This is the moving rod of an electric actuator, 600 a year. Its ball screw runs up inside it. Datum: the rod's front end.

- Piston: seats the rod's rear end 268 mm behind the datum. It has a 25 mm pilot, 5.5 mm deep, then M24 x 1 as far as 2 mm short of the seat.
- Front bush: 25 mm bore, PTFE-lined, with a rubber wiper ahead of it.
- Screw: 12 mm, with a plastic guide of 20.2 mm on its free end, which slides and turns inside the rod.
- End fitting: M22 x 1 male thread, ending 12 mm behind the datum.
- Force 680 N, push and pull. Across the tip: 20 N at full stroke, 267 mm ahead of the bush's middle.
- The exposed surface meets workshop dust and damp.

The bush and wiper need a smooth outside that does not rust, and the screw's guide needs a true bore. So the rod is drawn 304 tube: honed first to 20.5 mm, then threaded and ground true to that bore, and polished. Its outside is 24.96 mm, for a running fit in the bush.

The rear end carries 11 mm of M24 x 1 behind a 2 mm relief, with the full diameter ahead of it for the piston's pilot. Nine turns engage. The relief is the weakest section, 22.6 mm outside and 71 mm² in area, and 680 N gives 10 MPa there.

The front end is tapped M22 x 1 for 14 mm, which is 2 mm more than the fitting needs, and 1.5 mm of wall remains outside the thread.

At full stroke the side load bends the rod by 20 × 267 = 5,340 N mm at the bush. That is 6 MPa in the tube.

The model, in CadQuery:

```python
"""Rod."""

import cadquery as cq

OVERTRAVEL = 4
LEAD_IN, EDGE = 0.5, 0.3  # chamfers on bores and spigots, and on small edges
FINE_PITCH = 1
BARREL_L = 324
BUFFER_SUNK = 2
REAR_BUFFER_L = 9
ROD_D, ROD_PLAY, ROD_OUT = 25, 0.04, 14
ROD_BORE = 20.5  # honed, for the tip guide
ROD_M, ROD_THREAD, RELIEF_W, RELIEF_UNDER = 24, 11, 2, 1.4  # nine turns of fine thread are stronger than the tube's wall
SOCKET_M, SOCKET_THREAD, SOCKET_DEEP = 22, 14, 17
PISTON_L = 62
PISTON_SOCKET = 18
NUT_FLANGE_L = 10
BLOCK_SPIGOT = 5
X_BLOCK = BARREL_L
X_REAR_BUFFER = X_BLOCK - BLOCK_SPIGOT + BUFFER_SUNK - REAR_BUFFER_L
X_FLANGE = X_REAR_BUFFER - OVERTRAVEL - NUT_FLANGE_L
X_PISTON = X_FLANGE - PISTON_L
ROD_L = ROD_OUT + X_PISTON + PISTON_SOCKET


def half_section(points):
    """The half section of a round piece, from (diameter, z) corners."""
    return cq.Workplane("XZ").polyline([(d / 2, z) for d, z in points]).close()


d, c, relief, core = ROD_D - ROD_PLAY, LEAD_IN, ROD_M - RELIEF_UNDER, SOCKET_M - FINE_PITCH
thread_from = ROD_L - ROD_THREAD
rod = half_section([
    (ROD_BORE, 0), (d - 2 * EDGE, 0), (d, EDGE), (d, thread_from - RELIEF_W - c), (d - 2 * c, thread_from - RELIEF_W),
    (relief, thread_from - RELIEF_W), (relief, thread_from), (ROD_M, thread_from), (ROD_M, ROD_L - RELIEF_UNDER / 2),
    (relief, ROD_L), (ROD_BORE + 2 * EDGE, ROD_L), (ROD_BORE, ROD_L - EDGE),
]).revolve(360, (0, 0, 0), (0, 1, 0))

# Threaded socket for the stud
socket = half_section([
    (0, 0), (SOCKET_M, 0), (SOCKET_M, SOCKET_THREAD), (core, SOCKET_THREAD), (core, SOCKET_DEEP),
    (core - 2 * c, SOCKET_DEEP + c), (0, SOCKET_DEEP + c),
]).revolve(360, (0, 0, 0), (0, 1, 0))

result = rod.cut(socket)
```
